Eight of these, 1.6 million a year, form the middle of a 2 m folding rule, each adding 200 mm between pivots and showing millimetres on both edges of both faces; outdoors, each must carry up to 0.95 N m of bending. Heights count from the underside: a 35 mm long steel plate lies on top at z = 3 round the pivot x = 0, another underneath at z = 0 round x = 200, each 0.3 mm thick, with flanges 15.4 mm apart inside, lips over 0.9 mm × 45° bevels and four 1 mm claws, 1.25 mm deep, at ±5 and ±6.2 mm from its pivot. Under the top plate lies a leaf spring, 31.5 mm long with a 9.2 mm eye and 3.4 mm wings, down to z = 1.95, on a rivet with a 4 mm neck and a 5.5 mm head whose top rests at z = 0.15 and must rise 0.5 mm to free the joint's catch, and up to 0.7 mm until the spring is flat, with paint and plating on; the lower plate has a 33.2 × 10.2 mm recess sunk 0.6 mm into the slat, and above it a 5.4 mm washer on a 3 mm shank presses at z = 2.3 with up to 83 N.

Bending and low weight point to beech with lengthwise grain: 16 × 3 mm gives 24 mm³, so 0.95 N m is 40 MPa in the plain section. The weakest wood is at the ends of the lower plate's pocket, 10.5 mm wide and 0.6 mm deep, where the plate helps little: about 13.4 mm³ is left, which gives 71 MPa. Dry beech breaks at some 100 MPa, soaked beech at about 60 MPa, so the slat holds while dry but falls about 15% short once soaked: the paint must go on after routing and close the pockets and holes too. Pockets are routed, and both pivot holes and the claws' pilots are cut in one set-up because a pitch error repeats along the rule.

The spring pocket is only as large as the spring needs: a 32 × 6 mm slot with a 9.7 mm circle for the eye, 1.1 mm deep. That keeps wood beside the wings and 1.9 mm below them. From the other face, a 6 mm counterbore, also 1.1 mm deep, takes the rivet's head and gives it 0.95 mm to rise, of which paint and plating leave 0.7 mm. The 0.8 mm ledge between, with a 4.3 mm hole, keeps the slat on the rivet.

Both ends are narrowed and bevelled for the flanges, and widen again from 19 to 25 mm from the pivot, without a sharp step. Claw pilots are 0.85 mm, so the 1 mm claws cut into their walls. Ticks are V-cuts only 0.15 mm deep, to spare the section.

The part in FreeCAD (millimetres):

```python
"""Inner slat."""

import math

import FreeCAD as App
import Part
from FreeCAD import Vector

PITCH = 200
WIDTH = 16
THICK = 3
OVERHANG = 20  # also the radius of a jointed end
BEVEL = 0.9  # 45 degree chamfer under the plates' lips
RUNOUT_X, RUNOUT_L = 19, 6  # from the pivot: where a narrowed end begins to widen, and over what length
POCKET_MARGIN = 0.75  # round the flat of a socket
SPRING_ROOM = 0.25  # round the spring's eye and past its tips
SPRING_POCKET, SPRING_POCKET_W = 1.1, 6  # depth, and width beside the wings
SEAT_D, SEAT_DEPTH = 5.5, 0.7  # the washer's counterbore
HEAD_SEAT_D, NECK_HOLE_D = 6, 4.3  # the rivet's head lies under the ledge between these
PIVOT_HOLE_D = 3.2  # in wood, plates and spring
VEE = 90
TICK_DEPTH = 0.15
TICK_LENGTH = {10: 4.5, 5: 3.8, 1: 3}  # by the millimetres that a tick stands for
SHEET = 0.3  # plates
PLATE_BEND_R = 0.5  # the wood's edge is broken by as much
PLATE_L = 35
SOCKET_L, SOCKET_W, SOCKET_R = 32, 9, 1.5  # flat floor; walls at 45 degrees
EMBOSS_H = 0.6
CLAW_X, CLAW_Y = 5, 6.2  # lanced tabs that bite into the wood
CLAW_L, CLAW_W = 1.4, 1
PILOT_D = 0.85
SPRING_L = 31.5
EYE_D = 9.2
HEAD_H = 0.5
HEAD_PROUD, HEAD_PLAY = 0.35, 0.95  # out of the slat, and under its ledge; paint and plating take 0.25 of each
GRIP_W = WIDTH - 2 * SHEET  # of the wood between a plate's flanges
RUNOUT_W = SHEET + BEVEL
HEAD_SEAT_DEPTH = HEAD_H - HEAD_PROUD + HEAD_PLAY  # coated, the head meets its ledge as the spring comes flat


def tick_step(x):
    return next(step for step in TICK_LENGTH if x % step == 0)


def socket_outline(margin):
    """Length, width and corner radius of the socket's floor, grown by a margin all round."""
    return SOCKET_L + 2 * margin, SOCKET_W + 2 * margin, SOCKET_R + margin


def round_ended(x1, x2, width, bulge):
    """A face on z = 0 with straight sides from x1 to x2, and arcs that bulge past them."""
    y = width / 2
    a, b, c, d = Vector(x1, -y, 0), Vector(x2, -y, 0), Vector(x2, y, 0), Vector(x1, y, 0)
    edges = [
        Part.LineSegment(a, b).toShape(),
        Part.Arc(b, Vector(x2 + bulge, 0, 0), c).toShape(),
        Part.LineSegment(c, d).toShape(),
        Part.Arc(d, Vector(x1 - bulge, 0, 0), a).toShape(),
    ]
    return Part.Face(Part.Wire(edges))


def vee_cut(length, depth):
    """A V-groove along y, centred on the origin, below z = 0."""
    half = depth * math.tan(math.radians(VEE / 2))
    y = -length / 2
    points = [Vector(-half, y, 0), Vector(0, y, -depth), Vector(half, y, 0), Vector(-half, y, 0)]
    return Part.Face(Part.makePolygon(points)).extrude(Vector(0, length, 0))


def plate_seat(boss):
    """The room for a plate that lies on z = 0: narrowed and bevelled edges, a pocket, pilots and the claws' bites."""
    y = GRIP_W / 2
    profile = [(y - PLATE_BEND_R, 0), (y, -PLATE_BEND_R), (y, BEVEL - THICK), (y - BEVEL, -THICK), (WIDTH, -THICK), (WIDTH, 0)]
    points = [Vector(RUNOUT_X, py, pz) for py, pz in profile]
    edge = Part.Face(Part.makePolygon(points + points[:1]))
    narrowed = edge.extrude(Vector(-(RUNOUT_X + OVERHANG), 0, 0))
    runout = edge.extrude(Vector(RUNOUT_L, RUNOUT_W, 0))
    side = narrowed.fuse(runout)
    other_side = side.mirror(Vector(0, 0, 0), Vector(0, 1, 0))

    if boss:
        straight = SPRING_L + 2 * SPRING_ROOM - SPRING_POCKET_W
        wings = round_ended(-straight / 2, straight / 2, SPRING_POCKET_W, SPRING_POCKET_W / 2)
        eye = Part.makeCylinder(EYE_D / 2 + SPRING_ROOM, SPRING_POCKET, Vector(0, 0, -SPRING_POCKET))
        pocket = wings.extrude(Vector(0, 0, -SPRING_POCKET)).fuse(eye)
    else:
        length, width, radius = socket_outline(POCKET_MARGIN)
        # the socket's back bears on its floor
        pocket = Part.makeBox(length, width, EMBOSS_H, Vector(-length / 2, -width / 2, -EMBOSS_H))
        upright = [e for e in pocket.Edges if abs(e.tangentAt(e.FirstParameter).z) > 0.99]
        pocket = pocket.makeFillet(radius, upright)

    bites = []
    for cx in (-CLAW_X, CLAW_X):
        for cy in (-CLAW_Y, CLAW_Y):
            corner = Vector(cx - SHEET / 2, cy - CLAW_W / 2, SHEET / 2 - CLAW_L)
            bites.append(Part.makeBox(SHEET, CLAW_W, CLAW_L, corner))
            bites.append(Part.makeCylinder(PILOT_D / 2, CLAW_L + SHEET / 2, Vector(cx, cy, -CLAW_L)))
    return side.multiFuse([other_side, pocket] + bites)


top = App.Placement(Vector(0, 0, THICK), App.Rotation())
under = App.Placement(Vector(PITCH, 0, 0), App.Rotation(Vector(0, 1, 0), 180))

# slat with rounded ends
corner_x = math.sqrt(OVERHANG**2 - (WIDTH / 2) ** 2)
wood = round_ended(-corner_x, PITCH + corner_x, WIDTH, OVERHANG - corner_x).extrude(Vector(0, 0, THICK))

# boss end, with the rivet's hole from below
seat = plate_seat(boss=True)
seat.Placement = top
wood = wood.cut(seat)
wood = wood.cut(Part.makeCylinder(NECK_HOLE_D / 2, THICK))
wood = wood.cut(Part.makeCylinder(HEAD_SEAT_D / 2, HEAD_SEAT_DEPTH))

# socket end, with the washer's seat on top
seat = plate_seat(boss=False)
seat.Placement = under
wood = wood.cut(seat)
wood = wood.cut(Part.makeCylinder(PIVOT_HOLE_D / 2, THICK, Vector(PITCH, 0, 0)))
wood = wood.cut(Part.makeCylinder(SEAT_D / 2, SEAT_DEPTH, Vector(PITCH, 0, THICK - SEAT_DEPTH)))
wood = wood.removeSplitter()

# scales along both edges of both faces, counted from the end where the face's own plate lies
tick_places = range(int(PLATE_L / 2) + 1, PITCH + OVERHANG - 1)
ticks = []
for face in (top, under):
    for x in tick_places:
        length = TICK_LENGTH[tick_step(x)]
        for edge in (1, -1):
            tick = vee_cut(length, TICK_DEPTH)
            tick.Placement = face * App.Placement(Vector(x, edge * (WIDTH - length) / 2, 0), App.Rotation())
            ticks.append(tick)
wood = wood.cut(Part.makeCompound(ticks))

result = wood
Part.show(result)
```
